Inside a simulator's foam backrest we need a frame that takes the driver's push when braking: 600 N, assumed 450 mm up the back. Heights here run up the back from its foot, and widths from the centre line.

Two steel side plates hold it, with inner faces at ±266.3 mm. Each has M8 screws at heights 111 and 199 mm, which enter turned plugs with a 25.4 mm saddle. The saddle's axis lies 33 mm inside the plate. On each side a 9.5 mm wire loop, which stiffens the foam wing, is welded in from the front at heights 66 and 156 mm. A thin sheet panel is welded across the rear.

The foam is 518 mm wide up to a height of 548, narrows to 276 mm at 770 and ends at 804. Leave foam all round. One per seat, 100 a year.

A single bent tube gives both side posts and the top without a joint. The saddles call for 25.4 mm round; I use S235 with a 1.6 mm wall. At the upper screws the two posts share 600 N x 251 mm, or 75 Nm each. Over 670 mm³ that is 112 MPa, about half of yield.

The posts stand at ±233.3 mm, which is the plate's face less the plug's 33 mm. They start at height 50, below the lowest wire, and run straight to a shoulder at 545. From there the tube slopes inward to a short top at 750, following the foam's narrowing outline.

All four bends have a 63.5 mm radius, 2.5 times the diameter, so one set of bending tools makes the hoop.

Four 9.6 mm holes take the wire loops. They pierce only the front wall, so the rear wall stays whole.

The model, in CadQuery:

```python
"""Back hoop: x runs across from the centre line, y up the back from its foot, and z forward from the tube's axis."""

import cadquery as cq

SHEET = 2.28
TUBE = 25.4
TUBE_WALL = 1.6
SADDLE_END = 33
SEAT_HALF = 264
WIRE_HOLE = 9.6
WING_WIRE = (66, 156)
HOOP_FOOT = 50
HOOP_SHOULDER = 545
HOOP_TOP = 750
HOOP_TOP_HALF = 75
HOOP_R = 63.5
SIDES = (-1, 1)

PAN_SIDE_Y = SEAT_HALF + SHEET
HOOP_Y = PAN_SIDE_Y - SADDLE_END
HOOP = [(-HOOP_Y, HOOP_FOOT), (-HOOP_Y, HOOP_SHOULDER), (-HOOP_TOP_HALF, HOOP_TOP), (HOOP_TOP_HALF, HOOP_TOP), (HOOP_Y, HOOP_SHOULDER), (HOOP_Y, HOOP_FOOT)]
WING_WIRE_HOLES = [(side * HOOP_Y, y) for side in SIDES for y in WING_WIRE]


def make_back_hoop():
    path = cq.Wire.makePolygon([cq.Vector(x, y, 0) for x, y in HOOP]).fillet(HOOP_R)
    hoop = (
        cq.Workplane("XZ", origin=(*HOOP[0], 0))
        .circle(TUBE / 2)
        .circle(TUBE / 2 - TUBE_WALL)
        .sweep(path)
    )
    wire_holes = cq.Workplane("XY").pushPoints(WING_WIRE_HOLES).circle(WIRE_HOLE / 2).extrude(TUBE)
    return hoop.cut(wire_holes)


result = make_back_hoop()
```
